The body of a small servo joins a lid at z = 4.4 mm to a gear cover at z = 22.4, both 20 x 40.5 mm, and must pass the heat of a 13 W motor to the air; 1,500 are needed a year. From the middle of the lid's underside, with y toward the output, the motor (17 mm across, front face at z = 21.2, pinion up to 25.2) stands at y = -9, gear pins of 2.5 and 2 mm, in bronze bushes 4 mm across, at y = -0.75 and -9.75, and a 14.4 mm wheel turns on the first pin from z = 23.85 to 24.95. The output bearing, 7 mm in bore, sits at y = 10.25 from z = 25.2 to 28.7 and brings up to 560 N sideways, while an angle sensor hangs below it from z = 21.2, and M2 screws come down from the cover at (±8, 3.1) and pass through at (±7.6, ±17.85). M1.6 screws hold the motor at (±5.5, -9), the sensor at (±6.1, 10.25) and, against the body's underside at z = 3.6, a control board at (±6.1, 3.1). The lead leaves at the output end through a rubber grommet, in a notch 6.5 mm wide that reaches up to z = 7.1.

Heat and bearing load call for metal, and the exact bores for machining, so the body is milled from 6061-T6 bar in two set-ups.

A 2.5 mm deck carries the drive. Motor and sensor hang under it; pins and bearing stand on it. The second pin is only 0.75 mm off the motor's axis, so it can't reach the deck past the motor's pinion. It gets a 6.6 mm tower, hollow below for the pinion and cut open by a 1.5 mm window for the wheel. A 7 mm spigot carries the bearing.

The motor's bore is 17.04 mm, close enough to take its heat. Five grooves, 1 mm wide and 1.2 deep, add surface. Full depth beside the motor would leave 8.8 - 8.52 = 0.28 mm of wall, so there the grooves are only 0.4 deep. Posts of metal also stay round the screws.

The part in build123d (millimetres):

```python
"""Middle case."""

import math
from collections import namedtuple
from build123d import *

LENGTH, WIDTH, CORNER_R = 40.5, 20, 1
LID_TOP, MIDDLE_TOP = 4.4, 22.4
EDGE_BREAK, LEAD_IN = 0.2, 0.3
PILOT_PLAY = 0.03  # a side, between the case pieces
OUTPUT_Y = LENGTH / 2 - WIDTH / 2
GROOVES, GROOVE_Z, GROOVE_PITCH, GROOVE_W, GROOVE_DEPTH = 5, 7.1, 2.7, 1, 1.2
BARREL_R, CORNER_POST_R, SIDE_POST_R, GROOVE_BLEND_R = 9.6, 1.7, 1.5, 5.2
M2 = 2
M2_CLEAR = 2.2
M16, M16_CLEAR = 1.6, 1.8
TOP_SCREW_X = 8
TOP_SCREW_Y = 3.1
TOP_THREAD = 4.6
CASE_SCREW_X = 7.6
CASE_SCREW_Y = 17.85
TOP_SCREWS = [(side * TOP_SCREW_X, TOP_SCREW_Y) for side in (1, -1)]
CASE_SCREWS = [(sx * CASE_SCREW_X, sy * CASE_SCREW_Y) for sy in (1, -1) for sx in (1, -1)]
FIRST_CENTRES, THIRD_CENTRES, OUTPUT_CENTRES = 8.25, 9, 11
CENTRE_Y = OUTPUT_Y - OUTPUT_CENTRES
SECOND_Y = CENTRE_Y - THIRD_CENTRES
MOTOR_Y = CENTRE_Y - FIRST_CENTRES
DECK_Z = 23.7
ROOM_END_R, ROOM_CENTRE_R, ROOM_WAIST_R = 8.95, 7.4, 2.6
TOWER_D, TOWER_Z, WINDOW_H = 6.6, 28.5, 1.5
PINION_ROOM_D, PINION_ROOM_Z = 3.8, 25.6
BUSH_SEAT_D = 4
BUSH_SEAT_DEPTH = 2
BUSH_DRILL_D = 3.8
BUSH_REAMED = 1.5
SKIRT_Z = 25.2
Bearing = namedtuple("Bearing", "bore outside width")
LOWER_BEARING = Bearing(7, 14, 3.5)
PEDESTAL_D = 8.4
SPIGOT_Z = 28.6
GLAND_W = 0.9
GLAND_DEPTH = 0.7
DECK_BREAK = 0.1
MOTOR_FACE = 21.2
MOTOR_BORE = 17.04
MOTOR_SCREW_X = 5.5
MOTOR_HEAD_D = 3.3
MOTOR_HEAD_Z = 22.5
MOTOR_SCREWS = [(side * MOTOR_SCREW_X, MOTOR_Y) for side in (1, -1)]
POT_PILOT_D = 3.8
POT_PILOT_H = 0.8
POT_SCREW_X = 6.1
POT_SHAFT_HOLE = 1.7
POT_SCREWS = [(side * POT_SCREW_X, OUTPUT_Y) for side in (1, -1)]
LIP_Z = 3.6
MOUTH_R = 9.15
BAY_HALF_W, BAY_START, BAY_END, BAY_R = 7.9, 5.2, 17.6, 3.2
BAY_CORNERS = [(BAY_HALF_W, BAY_START), (BAY_HALF_W, 13.4), (4.7, BAY_END)]
PASSAGE_HALF_W, PARTS_ROOM_Z = 4.3, 15.5
Pocket = namedtuple("Pocket", "half_w start end z")
POCKETS = [Pocket(BAY_HALF_W, -5.5, 1.2, PARTS_ROOM_Z),  # over the gate drivers
           Pocket(PASSAGE_HALF_W, -3, 9, PARTS_ROOM_Z),  # between the board's two posts
           Pocket(PASSAGE_HALF_W, 1, 9, MOTOR_FACE)]  # for the slack of the sensor's wires
BOARD_SCREW_X = 6.1
BOARD_THREAD = 3.6
BOARD_SCREWS = [(side * BOARD_SCREW_X, TOP_SCREW_Y) for side in (1, -1)]
NOTCH_W = 6.5
NOTCH_Z = GROOVE_Z
STANDING = (Align.CENTER, Align.CENTER, Align.MIN)
HANGING = (Align.CENTER, Align.CENTER, Align.MAX)


def level(z):
    return Plane.XY.offset(z)


def polar(r, degrees):
    return (r * math.cos(math.radians(degrees)), r * math.sin(math.radians(degrees)))


def stadium(r):
    """Round ends of radius r about the output axis and its mirror image."""
    with BuildSketch() as outline:
        SlotCenterToCenter(2 * OUTPUT_Y, 2 * r, rotation=90)
    return outline.sketch


def room_outline(inset=0, output=True):
    """The cover's gear room, which the deck enters: round about each axis, waisted between the top screws. The deck always takes it with the output."""
    end, centre, waist = ROOM_END_R - inset, ROOM_CENTRE_R - inset, ROOM_WAIST_R + inset
    flare = math.degrees(math.asin((end - centre) / (CENTRE_Y - SECOND_Y)))
    span, a, b = OUTPUT_Y - CENTRE_Y, centre + waist, end + waist
    along = (a * a - b * b + span * span) / (2 * span)
    hub = Vector(math.sqrt(a * a - along * along), CENTRE_Y + along)
    second, middle, first = Vector(0, SECOND_Y), Vector(0, CENTRE_Y), Vector(0, OUTPUT_Y)
    p, q = second + Vector(polar(end, flare)), middle + Vector(polar(centre, flare))
    r, s = middle + (hub - middle) * (centre / a), first + (hub - first) * (end / b)
    with BuildSketch() as outline:
        with BuildLine():
            ThreePointArc((-p.X, p.Y), (0, SECOND_Y - end), p)
            for side in (1, -1):
                Line((side * p.X, p.Y), (side * q.X, q.Y))
                if output:
                    RadiusArc((side * q.X, q.Y), (side * r.X, r.Y), -side * centre)
                    RadiusArc((side * r.X, r.Y), (side * s.X, s.Y), side * waist)
            last, crest = (s, OUTPUT_Y + end) if output else (q, CENTRE_Y + centre)
            ThreePointArc(last, (0, crest), (-last.X, last.Y))
        make_face()
    return outline.sketch


def groove_floor_outline():
    """What the fin grooves leave standing: the core, the motor's barrel and a post round each screw."""
    x, y = WIDTH / 2 - GROOVE_DEPTH, LENGTH / 2 - GROOVE_DEPTH
    with BuildSketch() as outline:
        RectangleRounded(2 * x, 2 * y, x - CASE_SCREW_X)
        with Locations((0, SECOND_Y)):
            Circle(BARREL_R)
        with Locations(CASE_SCREWS):
            Circle(CORNER_POST_R)
        with Locations(TOP_SCREWS):
            Circle(SIDE_POST_R)
        fillet([v for v in outline.vertices() if abs(abs(v.X) - x) < 1e-4 or abs(abs(v.Y) - y) < 1e-4], GROOVE_BLEND_R)
    return outline.sketch


def bay_outline():
    """The potentiometer's bay in the middle case."""
    with BuildSketch() as outline:
        Polygon(*BAY_CORNERS, *[(-x, y) for x, y in reversed(BAY_CORNERS)], align=None)
        fillet(outline.vertices(), BAY_R)
    return outline.sketch


def pocket_outline(pocket):
    with BuildSketch() as outline:
        with Locations((0, (pocket.start + pocket.end) / 2)):
            RectangleRounded(2 * pocket.half_w, pocket.end - pocket.start, BAY_R)
    return outline.sketch


with BuildPart() as middle:
    with BuildSketch(level(LID_TOP)):
        RectangleRounded(WIDTH, LENGTH, CORNER_R)
    extrude(amount=MIDDLE_TOP - LID_TOP)
    chamfer(middle.edges().filter_by(Plane.XY), EDGE_BREAK)
    # fin grooves
    with BuildSketch([level(GROOVE_Z + k * GROOVE_PITCH) for k in range(GROOVES)]):
        Rectangle(WIDTH + 2, LENGTH + 2)
        add(groove_floor_outline(), mode=Mode.SUBTRACT)
    extrude(amount=GROOVE_W, mode=Mode.SUBTRACT)
    # lip that enters the lid; deck that enters the cover, with the seal's groove at its foot
    with BuildSketch(level(LIP_Z)):
        add(stadium(MOUTH_R - PILOT_PLAY))
    extrude(amount=LID_TOP - LIP_Z)
    with BuildSketch(level(MIDDLE_TOP)):
        add(room_outline(GLAND_DEPTH))
    extrude(amount=GLAND_W)
    with BuildSketch(level(MIDDLE_TOP + GLAND_W)):
        add(room_outline(PILOT_PLAY))
    extrude(amount=DECK_Z - MIDDLE_TOP - GLAND_W)
    chamfer(middle.faces().sort_by(Axis.Z)[-1].edges(), DECK_BREAK)
    # tower of the second pin and pedestal of the lower bearing, with a window between them for the first wheel
    with Locations((0, SECOND_Y, DECK_Z)):
        Cylinder(TOWER_D / 2, TOWER_Z - DECK_Z, align=STANDING)
    with Locations((0, OUTPUT_Y, DECK_Z)):
        Cylinder(PEDESTAL_D / 2, SKIRT_Z - DECK_Z, align=STANDING)
    with Locations((0, CENTRE_Y, DECK_Z)):
        Box(WIDTH, 2 * ROOM_CENTRE_R, WINDOW_H, align=STANDING, mode=Mode.SUBTRACT)
    with Locations((0, CENTRE_Y, DECK_Z), (0, SECOND_Y, TOWER_Z)):
        Cylinder(BUSH_DRILL_D / 2, BUSH_SEAT_DEPTH, align=HANGING, mode=Mode.SUBTRACT)
        Cylinder(BUSH_SEAT_D / 2, BUSH_REAMED, align=HANGING, mode=Mode.SUBTRACT)
    # spigot of the lower bearing
    with Locations((0, OUTPUT_Y, DECK_Z)):
        Cylinder(LOWER_BEARING.bore / 2, SPIGOT_Z - DECK_Z, align=STANDING)
    chamfer(middle.faces().sort_by(Axis.Z)[-1].edges(), LEAD_IN)
    # motor bore, potentiometer bay, pockets above the board and the grommet's notch
    with Locations((0, MOTOR_Y, LIP_Z)):
        Cylinder(MOTOR_BORE / 2, MOTOR_FACE - LIP_Z, align=STANDING, mode=Mode.SUBTRACT)
        Cylinder(PINION_ROOM_D / 2, PINION_ROOM_Z - LIP_Z, align=STANDING, mode=Mode.SUBTRACT)
    for outline, z in ((bay_outline(), MOTOR_FACE), *[(pocket_outline(pocket), pocket.z) for pocket in POCKETS]):
        with BuildSketch(level(LIP_Z)):
            add(outline)
        extrude(amount=z - LIP_Z, mode=Mode.SUBTRACT)
    with Locations((0, LENGTH / 2, LIP_Z)):
        Box(NOTCH_W, WIDTH / 2, NOTCH_Z - LIP_Z, align=STANDING, mode=Mode.SUBTRACT)
    with Locations((0, OUTPUT_Y, MOTOR_FACE)):
        Cylinder(POT_PILOT_D / 2, POT_PILOT_H + EDGE_BREAK, align=STANDING, mode=Mode.SUBTRACT)
        Cylinder(POT_SHAFT_HOLE / 2, SPIGOT_Z - MOTOR_FACE, align=STANDING, mode=Mode.SUBTRACT)
    # screw holes
    with Locations([(x, y, DECK_Z) for x, y in MOTOR_SCREWS]):
        CounterBoreHole(M16_CLEAR / 2, MOTOR_HEAD_D / 2, DECK_Z - MOTOR_HEAD_Z, DECK_Z - MOTOR_FACE)
    with Locations([(x, y, DECK_Z) for x, y in POT_SCREWS]):
        Cylinder(M16 / 2, DECK_Z - MOTOR_FACE, align=HANGING, mode=Mode.SUBTRACT)
    with Locations([(x, y, LIP_Z) for x, y in BOARD_SCREWS]):
        Cylinder(M16 / 2, BOARD_THREAD, align=STANDING, mode=Mode.SUBTRACT)
    with Locations([(x, y, MIDDLE_TOP) for x, y in TOP_SCREWS]):
        Cylinder(M2 / 2, TOP_THREAD, align=HANGING, mode=Mode.SUBTRACT)
    with Locations([(x, y, MIDDLE_TOP) for x, y in CASE_SCREWS]):
        Cylinder(M2_CLEAR / 2, MIDDLE_TOP - LID_TOP, align=HANGING, mode=Mode.SUBTRACT)

result = middle.part
```
